At the top of a wall printer's mast, the lift belt turns round a pulley between two columns, and this part must hold the pulley's fork and keep the columns at their distance. The columns are 40 mm wide, their centres 200 mm apart, with an upright 8 mm slot in the middle of each back face; from the midpoint between their top ends, the fork's two M6 threads are at 15.5 mm to either side and 20 mm down, in the plane of the back faces. The belt pulls down with up to 1,160 N, 24 mm in front of that plane. One is needed for each of 300 machines a year.

The belt bends this tie downwards and also twists it, because it pulls in front of the columns' backs. A flat aluminium bar set on edge behind both columns handles both: 240 mm long, 40 mm high and 8 mm thick.

As a beam over 200 mm it sees 1160 × 200/4 = 58,000 N mm, on a section modulus of 8 × 40²/6 = 2,133 mm³: 27 MPa. The twist, 1160 × 24 = 28 N m shared by both halves, adds about 19 MPa of shear. Both are far below what 6061-T6 bears.

Two screws in each column's slot, 22 mm apart in height, stop the tie from turning; each carries 290 N of the pull. The fork's two holes lie on the middle line, where bending is least. The outline and six 6.6 mm holes need only laser-cutting and drilling, and the tie's top ends flush with the columns.

CAD program (OpenSCAD, mm):

```openscad
// Top tie. Its origin is midway between the columns, in the plane of their back faces and 20 below their top ends; x points to the columns' fronts, z up.

$fn = 96;

SIDES = [-1, 1];
CLEAR_6 = 6.6;
PLATE_T = 8;
PROFILE = 40;
COLUMN_PITCH = 200;
TIE_H = 40;
TIE_HOLES = [for (s = SIDES, z = [-11, 11]) [s * COLUMN_PITCH / 2, z]];
FORK_HOLES = 31;
CORNER_R = 2;

holes = [for (s = SIDES) [s * FORK_HOLES / 2, 0]];

module rounded_rectangle(size, r) {
    offset(r = r) offset(delta = -r) square(size, center = true);
}

module drill(points, d) {
    for (p = points) translate(p) circle(d = d);
}

module tie() {
    rotate([90, 0, 90])
        translate([0, 0, -PLATE_T])
            linear_extrude(PLATE_T)
                difference() {
                    rounded_rectangle([COLUMN_PITCH + PROFILE, TIE_H], CORNER_R);
                    drill(TIE_HOLES, CLEAR_6);
                    drill(holes, CLEAR_6);
                }
}

tie();
```
